A log splitter's pusher slides along a flat deck and must not lift off when a log pushes on its edge. Two strips, one on each side of the deck's centreline, hold it down. Design the strip.

- The pusher's shoe is 240 mm long and 80 mm wide over its lips. The lips are 14 mm thick; above them its neck is 48.5 mm wide.
- Play: 0.5 mm on each face up and down, 0.75 mm beside the neck.
- The shoe sweeps from 820 to 1,670 mm from the beam's mount end. The wedge's cheeks begin at 1,745 mm.
- The deck's edge is 70 mm from the centreline; leave 5 mm of it free for a fillet weld.
- Under each strip the deck has ten slots, 50 × 16 mm, centred 53 mm from the centreline, for welding the strip from below.
- The pusher's sole will be set to clear the strip's top.

Worst lift on one strip is 58 kN over about 120 mm, with twice the average at the shoe's end. The deck beneath is stretched at about 145 MPa. Grease, grit and rain. 1,200 a year.

The strip has to reach over the shoe's lip like a shelf. I start from S355 bar, 40 × 30 mm, and mill a rebate 16 mm wide and 15 mm high along the inner lower edge. Milling, not welding, then sets the play over the 14 mm lip.

That leaves a shelf 15 mm thick. The lift acts 8.5 mm from its root: 58,000 × 8.5 / (120 × 15² / 6) = 110 MPa on average and about 220 MPa at the shoe's end. With a 25 mm bar the shelf would be 10 mm and the peak 2.25 times as high, beyond yield. The rebate's corner has a 1 mm radius, where stress will be higher still.

The strip is 1,000 mm long. Its ends are sawn to 30° ramps, so that the deck's stretch enters it gradually; the full height still covers the whole sweep.

The model, in FreeCAD:

```python
"""Guide strip. Its rebate faces -y.

x = 0 lies 745 mm from the beam's mount end, y = 0 lies 45 mm from the deck's
centreline, and z = 0 is the deck's top. The other strip is the same, turned end for end.
"""

import FreeCAD as App
import Part
from FreeCAD import Vector
from math import radians, tan

GUIDE_L = 1000
GUIDE_W = 40
GUIDE_RAMP = 30
GUIDE_H = 30
GUIDE_RAMP_L = GUIDE_H / tan(radians(GUIDE_RAMP))
REBATE_W, REBATE_H, REBATE_R = 16, 15, 1


def rebate(width, height):
    """What a cutter with round corners takes out, centred on the bar's edge."""
    box = Part.makeBox(GUIDE_L, 2 * width, 2 * height, Vector(0, -GUIDE_W / 2 - width, -height))
    corners = [e for e in box.Edges if abs(e.tangentAt(e.FirstParameter).x) > 0.9]
    return box.makeFillet(REBATE_R, corners)


profile = Part.makePolygon([
    Vector(0, -GUIDE_W / 2, 0),
    Vector(GUIDE_L, -GUIDE_W / 2, 0),
    Vector(GUIDE_L - GUIDE_RAMP_L, -GUIDE_W / 2, GUIDE_H),
    Vector(GUIDE_RAMP_L, -GUIDE_W / 2, GUIDE_H),
    Vector(0, -GUIDE_W / 2, 0),
])
strip = Part.Face(profile).extrude(Vector(0, GUIDE_W, 0))
cutter = rebate(REBATE_W, REBATE_H)

result = strip.cut(cutter)
Part.show(result)
```
